Needed: the top of a brushless motor's rotor, which joins shaft, magnet ring and propeller on a camera drone. Measure heights from the motor's mounting face.

The shaft has a collar whose top is at 17.5; above it the shaft is 4.02 mm in diameter, for a press fit, and runs up to 25.5. A steel ring, 45 mm inside and 48 outside, ends at 16.5 and is to be bonded and centred on your part; the magnets in it end at 15. The fixed coils reach up to 17, within 41 mm diameter. The propeller's flat hub, 20 × 14 mm, sits at 22.5 and is held by two M3 screws 12 mm apart, which reach down 5 mm.

It turns at up to 6,500 rpm with 29 N of thrust and 0.7 N m. Cooling air has to leave the motor through it. Hands touch the outside. Yearly need: 4,000.

Everything here turns about one axis at 6,500 rpm, so the piece is turned from aluminium, and the windows and screw holes are milled afterwards.

The hub is 5 mm thick, from the shaft's collar at 17.5 to the propeller's face at 22.5. That gives the shaft 5 mm of press length in a 4.00 mm hole and both M3 screws 5 mm of thread. The screws carry the torque as a couple: 0.7/0.012 = 58 N each. The hub's flat top is 20 mm across.

From there a cone falls to the 48 mm rim. A spigot of 44.96 mm reaches 1.3 mm into the steel ring and centres it for bonding, 0.2 mm clear of the magnets. Inside it, a 42 mm recess passes the coils with 0.5 mm above them.

Six windows between 11 and 20.5 mm radius let the air out and leave spokes 3.5 mm wide, with rounded corners. The rim's lower edge is broken 0.3 mm. Hands touch its upper edge, at 18, and the windows' upper edges too, and would meet sharp aluminium there: the rim's is also broken 0.3 mm, and the windows' are rounded to a radius of 0.3 mm, all before the part is anodised. Anodising is masked at the threads and the shaft's hole.

The part in CadQuery (millimetres):

```python
"""Bell. A cone of spokes that carries the magnet ring on its spigot and the propeller on its hub."""

import cadquery as cq

EDGE_BREAK = 0.3  # on edges that a hand meets
MOTOR_D = 48
FLUX_BORE, FLUX_Z, FLUX_H = 45, 5, 11.5
SPIGOT_Z, BELL_UNDER, BELL_RIM, BELL_TOP, BELL_HUB, BELL_ROOM = 15.2, 17.5, 18, 22.5, 20, 42
VENTS, VENT_IN, VENT_OUT, SPOKE_W = 6, 11, 20.5, 3.5
SHAFT_D = 4
PROP_HOLES = 12


def turned(outline):
    """Revolves (radius, height) corners about Z."""
    return cq.Workplane("XZ").polyline(outline).close().revolve(360, (0, 0), (0, 1))


def bell_vents():
    return (
        cq.Sketch()
        .circle(VENT_OUT)
        .circle(VENT_IN, mode="s")
        .parray(VENT_OUT, 0, 360, VENTS)
        .rect(2 * VENT_OUT, SPOKE_W, mode="s")
        .reset()
        .vertices()
        .fillet(1.8)
        .reset()
    )


spigot, seat, vents = FLUX_BORE / 2 - 0.02, FLUX_Z + FLUX_H, bell_vents()
bell = turned([
    (0, BELL_UNDER), (BELL_ROOM / 2, BELL_UNDER), (BELL_ROOM / 2, SPIGOT_Z),
    (spigot - 0.3, SPIGOT_Z), (spigot, SPIGOT_Z + 0.3), (spigot, seat),
    (MOTOR_D / 2 - EDGE_BREAK, seat), (MOTOR_D / 2, seat + EDGE_BREAK),
    (MOTOR_D / 2, BELL_RIM - EDGE_BREAK), (MOTOR_D / 2 - EDGE_BREAK, BELL_RIM),
    (BELL_HUB / 2, BELL_TOP), (0, BELL_TOP),
])
bell = bell.cut(cq.Workplane("XY").placeSketch(vents).extrude(BELL_TOP))
bell = (
    bell.faces(">Z").workplane(origin=(0, 0, BELL_TOP))
    .hole(SHAFT_D)
    .rarray(PROP_HOLES, 1, 2, 1)
    .hole(2 * 1.5)
)
cone = bell.faces("%CONE").faces(">Z").val()
windows = [edge for window in cone.innerWires() for edge in window.Edges()]
bell = bell.newObject(windows).fillet(EDGE_BREAK)  # the windows' upper edges

result = bell
```
